Please design the cover that closes a toy's wheel gearbox and carries its axle. Datum: axle; x along the toy, y up, z outward.

The case ends at z 11.2. Its outline is the taut line round circles (x, y, radius): (0, 0, 6.1), (4.3, 5.4, 1.9), (-6.5, 14.1, 1.9), (-13.6, 9.8, 4.5), (-5.6, 2.15, 6.1), cut off below by the chassis floor at y -5.1 for x -7.7 to 2.6 and -3.8 elsewhere. The two small circles are centred on 1.7 x 5 screws.

The 1.5 mm axle has a 2.4 mm collar ending at z 11.1. Two 1 mm gear pins end at z 11.4: at (-5.6, 2.15), gear top at z 10.4, and at (-8.14, 7.59), gear top 8.5. The wheel's hub starts at z 14.2, and a chassis sill at z 12.5 to 13.5 passes 1.3 below the axle. A chassis post for a vertical 2 mm screw stands at x -12.6, z 15.2, top at y 5.8.

The paper pushes the wheel up with 21 N at z 19. Yearly need: 400,000.

The 21 N acts well outside the gearbox, so the bearing has to reach out to it. The plate is 1.2 mm thick, and a saddle carries its 1.6 mm bore on to z 14, 0.2 mm short of the hub. That leaves 5 mm of free axle to the load. The load always pushes the axle up, so the saddle only needs to cover its top. Below it is cut away, which clears the sill.

With the axle's inner end at z 0.4 as the other support, the saddle takes 21 x 18.6 / 13.6 = 29 N. Over 1.5 x 2.6 mm, the bore without its lead-in, that is 7 MPa on average. The axle tilts in its play and presses two or three times as hard at the saddle's outer edge. That is about 20 MPa, which greased acetal carries, as it yields near 60.

The plate stops the axle's collar with 0.1 mm of play. Two bosses reach in to within 0.1 mm of the gears, and their blind bores hold the pins' ends. The mounting lug has a fork open outward, so the whole lid draws along the axle and is injection moulded without slides.

CAD program (build123d, mm):

```python
"""Gear lid."""

import math
from build123d import *

UP, DOWN, AHEAD, BACK = (0, 0, 1), (0, 0, -1), (0, -1, 0), (0, 1, 0)
CUT, KEEP = Mode.SUBTRACT, Mode.INTERSECT
WALL = 1.2
DRAFT = 0.7
GAP = 0.1
LEAD_IN = 0.3
PILOT_D = 1.6
CLEAR_D = 2.2
SMALL_CLEAR_D = 1.9
TYRE_D = 15
WHEEL_X = 16
AXLE_Z = TYRE_D / 2
AXLE_D = 1.5
HUB_REACH = 1.8
TRAY_Z = 2.5
TROUGH_Z = 1.2
TROUGH_ROOM = (-7.7, 2.6)
MODULE = 0.3
BEARING_PLAY = 0.1
PIN_PLAY = 0.02
BORE_LEAD = 0.2
MOTOR_TEETH, PINION_TEETH, WHEEL_TEETH = 9, 10, 30
STAGE_ANGLES = (159, 115, 158)
CLUSTER_H = 3.7
LID_Z = 11.2
CASE_R = 6.1
CLUSTER_Z = (6.7, 4.8)
GEAR_PIN, GEAR_PIN_Z = (1, 10), 1.4
SLEEVE_D = 8.6
LID_SCREWS, LID_LOBE = [(4.3, 5.4), (-6.5, 14.1)], 1.9
LID_FORK = (-12.6, 5.8, 15.2)
FORK_T = 1.3
CASE_SOLE = TROUGH_Z + WALL - AXLE_Z
SADDLE_R, SADDLE_Y, SADDLE_END = 2, (-0.5, 2.2), WHEEL_X - HUB_REACH - 2 * GAP


def tan(angle):
    return math.tan(math.radians(angle))


def step(start, length, angle):
    return (start[0] + length * math.cos(math.radians(angle)), start[1] + length * math.sin(math.radians(angle)))


SECOND_AXIS = step((0, 0), MODULE * (PINION_TEETH + WHEEL_TEETH) / 2, STAGE_ANGLES[0])
FIRST_AXIS = step(SECOND_AXIS, MODULE * (PINION_TEETH + WHEEL_TEETH) / 2, STAGE_ANGLES[1])
MOTOR_AXIS = step(FIRST_AXIS, MODULE * (MOTOR_TEETH + WHEEL_TEETH) / 2, STAGE_ANGLES[2])
CLUSTER_AXES = (SECOND_AXIS, FIRST_AXIS)


def rod(start, way, length, d, draft=0):
    """A round post or hole that narrows by its draft along the way."""
    plane = Plane(start, z_dir=way)
    return Solid.make_cone(d / 2, d / 2 - length * tan(draft), length, plane) if draft else Solid.make_cylinder(d / 2, length, plane)


def pilot(start, way, length, d=PILOT_D, draft=DRAFT, lead=LEAD_IN):
    """The hole for a tapping screw or a pin, with its lead-in."""
    return rod(start, way, length, d, draft).fuse(rod(start, way, 1.5 * lead, d + 2 * lead, 45))


def ring_of(points, z=0):
    return Wire.make_polygon([(*p, z) for p in points])


def slab(x0, x1, y0, y1, z0, z1, draft=0, plane=Plane.XY):
    """A block that narrows by its draft from z0 to z1."""
    (x0, x1), (y0, y1), lean = sorted((x0, x1)), sorted((y0, y1)), abs(z1 - z0) * tan(draft)
    foot = Plane((x0, y1 if z1 > z0 else y0, z0), x_dir=(1, 0, 0), z_dir=AHEAD if z1 > z0 else BACK)
    return plane * Solid.make_wedge(x1 - x0, abs(z1 - z0), y1 - y0, lean, lean, x1 - x0 - lean, y1 - y0 - lean, foot)


def belt(circles, inset=0, z=0):
    """The taut outline round circles (x, y, radius), listed anticlockwise."""
    circles = [(x, y, r - inset) for x, y, r in circles]
    pairs = list(zip(circles, circles[1:] + circles[:1]))
    normals = [math.degrees(math.atan2(b[1] - a[1], b[0] - a[0]) - math.acos((a[2] - b[2]) / math.dist(a[:2], b[:2]))) for a, b in pairs]
    edges = []
    for (a, b), before, after in zip(pairs, normals[-1:] + normals, normals):
        arc = [(*step(a, a[2], before + (after - before) % 360 * part), z) for part in (0, 0.5, 1)]
        edges += [Edge.make_three_point_arc(*arc), Edge.make_line(arc[2], (*step(b, b[2], after), z))]
    return Wire(edges)


def belted(circles, z0, z1, inset=0, draft=DRAFT):
    return Solid.make_loft([belt(circles, inset, z0), belt(circles, inset + abs(z1 - z0) * tan(draft), z1)], ruled=True)


def case_outline():
    return [(0, 0, CASE_R), *[(x, y, LID_LOBE) for x, y in LID_SCREWS], (*MOTOR_AXIS, SLEEVE_D / 2 + 0.2), (*SECOND_AXIS, CASE_R)]


def over_sole():
    """The case stands in the tray's trough, whose floor closes it under the output gear."""
    floor = TRAY_Z + WALL + GAP - AXLE_Z
    def side(z):
        lean = (LID_Z - z) * tan(DRAFT)
        start, end = TROUGH_ROOM[0] + GAP + lean, TROUGH_ROOM[1] - GAP - lean
        return ring_of([(-30, floor + lean), (start, floor + lean), (start, CASE_SOLE + lean), (end, CASE_SOLE + lean), (end, floor + lean), (30, floor + lean), (30, 30), (-30, 30)], z)
    return Solid.make_loft([side(-1), side(LID_Z + 2)], ruled=True)


def fork_slot(x, y, z):
    """Case and lid each have a fork for a screw, one behind the axle and one ahead of it."""
    return [rod((x, y - 1, z), BACK, 4, CLEAR_D), slab(x - CLEAR_D / 2, x + CLEAR_D / 2, y - 1, y + 3, z, z + 2.6)]


with BuildPart() as lid:
    add(belted(case_outline(), LID_Z, LID_Z + WALL))
    add(Pos(0, 0, WALL) * over_sole(), mode=KEEP)
    for (x, y), z in zip(CLUSTER_AXES, CLUSTER_Z):
        add(rod((x, y, LID_Z), DOWN, LID_Z - z - CLUSTER_H - GAP, 3.2))
        add(pilot((x, y, z + CLUSTER_H + GAP), UP, GEAR_PIN_Z + GEAR_PIN[1] - z - CLUSTER_H + GAP, GEAR_PIN[0] + PIN_PLAY, 0, BORE_LEAD), mode=CUT)
    # A saddle carries the axle on as far as the wheel's hub
    add(belted([(0, 0, SADDLE_R), (0, SADDLE_Y[1], SADDLE_R / 2)], LID_Z + WALL, SADDLE_END) & slab(-4, 4, SADDLE_Y[0], 5, LID_Z, SADDLE_END + 1))
    add([pilot((0, 0, LID_Z), UP, SADDLE_END - LID_Z, AXLE_D + BEARING_PLAY, 0, BORE_LEAD), rod((*MOTOR_AXIS, LID_Z), UP, WALL, 3), *[rod((x, y, LID_Z), UP, WALL, SMALL_CLEAR_D) for x, y in LID_SCREWS]], mode=CUT)
    x, y, z = LID_FORK
    add(slab(x - 2.6, x + 2.6, y, y + FORK_T, LID_Z + WALL, z + 2.1, 0.6))
    add(fork_slot(x, y, z), mode=CUT)

result = lid.part
```
